- Visible front wall of the mains compartment above a freezer's chamber.
- x from the centre, y forward from the cabinet front, z up from the compartment floor. The cabinet is 747 mm wide; the upper hinge lies at z 48.
- Closed door: y 12.6, but y 10.6 beyond x ±316.
- Fixing: a steel upstand 12 mm behind the front, with 4.8 mm holes at x 0 and ±230, z 15, reached from behind.
- Lock cam, 16 mm wide, z 9 to 38 at x -286: enters with the door and turns behind a steel keeper that takes its force, 34 mm wide at x -256, face at y 6.2, foot 4 mm thick. The lock's barrel, 16 mm wide and z 7.5 to 26.5, reaches in to y 1; its nut, 22 mm across flats, stands at y 9.6.
- Lamp, 60 x 6 x 15 mm, at x -85, z 0 to 6, stuck to a 1 mm trim strip over x ±163.
- Reed switch, 23 x 14 x 6 mm, at x -140, z 24, worked by a magnet in the door.
- Yearly need: 3,000.

Mains parts sit behind this wall, so it is moulded in flame-retardant ABS. Plastic also lets the door's magnet work the reed switch through it.

The middle stands 9 mm forward as a hollow panel, which gives room for switch, lamp and keeper and leaves 3.6 mm to the door, of which the trim strip takes 1 mm, and 0.6 mm to the lock's nut. Beyond x ±320 it drops back to a flat 2.5 mm, where the door's raised ends come closer. The panel's walls are mostly 2.5 mm too, its ends slope, and its back is open, so the mould pulls straight.

Three 9 mm bosses reach back to the steel upstand and take tapping screws from behind, so none show.

The lock's cam enters a 26 x 37 mm window, with 5 mm to spare at each side and 4 mm above and below; the barrel, which follows it in, has 2.5 mm below. The keeper stands 0.3 mm behind the front wall, so the plastic carries no lock force.

Notches in the lower edge clear the keeper's foot and the lamp. Their edges lean 3 degrees, so the mould's halves can shut there without slides.

The model, in CadQuery:

```python
"""Fascia. Here y runs backward from the cabinet's front, and z up from the ground, with the compartment's floor at ROOF."""

from math import radians, tan
import cadquery as cq

WALL, DRAFT, SHUT_OFF = 2.5, 1, 3  # mouldings
PILOT = 3.3
HALF = 373.5
ROOF = 1729
TOP = 1777
ROOF_T = 1
FASCIA_Y = -9
FASCIA_Z = (ROOF + TOP) / 2
FASCIA_SCREWS = [(x, 13, ROOF + 15) for x in (-230, 0, 230)]
LAMP_X = -85
LAMP_W = 60
LOCK_X = 286
LOCK_Z = 1746
KEEPER_X = 30 - LOCK_X
KEEPER_HALF = 17


def box(xs, ys, zs):
    """A block between two values on each axis."""
    size = [b - a for a, b in (xs, ys, zs)]
    return cq.Workplane("XY").box(*size, centered=False).translate((xs[0], ys[0], zs[0]))


def pad(at, w, h, depth, taper=DRAFT):
    """A drafted block on a rectangle about at, towards -Y."""
    return cq.Workplane("XZ", origin=at).rect(w, h).extrude(depth, taper=taper)


def ridge(at, foot, top, height):
    """A flat-topped pyramid, towards -Y."""
    (w, h), (a, b) = foot, top
    return cq.Workplane(cq.Plane(at, (1, 0, 0), (0, 0, -1))).wedge(
        w, height, h, (w - a) / 2, (h - b) / 2, (w + a) / 2, (h + b) / 2, centered=(True, False, True)
    )


def boss(at, way, d, length, taper=DRAFT):
    tip = d / 2 - length * tan(radians(taper))
    return cq.Workplane(obj=cq.Solid.makeCone(d / 2, tip, length, cq.Vector(*at), cq.Vector(*way)))


high = TOP - ROOF
depth = -FASCIA_Y - WALL
fascia = box((-HALF, HALF), (-WALL, 0), (ROOF, TOP))
fascia = fascia.union(ridge((0, -WALL, FASCIA_Z), (640, high), (610, high - 0.3), depth))
hollow = ridge((0, 0, FASCIA_Z), (639, high - 2 * WALL), (609, high - 2 * WALL - 0.3), depth)
fascia = fascia.cut(hollow.edges("not >Y").fillet(WALL / 2))

for x, y, z in FASCIA_SCREWS:
    fascia = fascia.union(boss((x, FASCIA_Y + WALL, z), (0, 1, 0), 9, y - ROOF_T - FASCIA_Y - WALL))
    fascia = fascia.cut(boss((x, y, z), (0, -1, 0), PILOT + 0.2, 17, 0.6))

# the lock's cam enters here
fascia = fascia.cut(box((-LOCK_X - 13, -LOCK_X + 13), (FASCIA_Y, 0), (LOCK_Z - 12, LOCK_Z + 25)))
# sunk panel over the keeper
fascia = fascia.cut(box((-LOCK_X, KEEPER_X), (FASCIA_Y, FASCIA_Y + 0.8), (LOCK_Z - 12, LOCK_Z + 25)))

# For the keeper and the lamp; their edges lean, as the mould's halves shut there.
fascia = fascia.cut(pad((KEEPER_X, 0, ROOF + 2), 2 * KEEPER_HALF + 3, 5, depth, taper=SHUT_OFF))
fascia = fascia.cut(pad((LAMP_X, 0, ROOF + 3), LAMP_W + 2, 8, -FASCIA_Y, taper=SHUT_OFF))

result = fascia
```
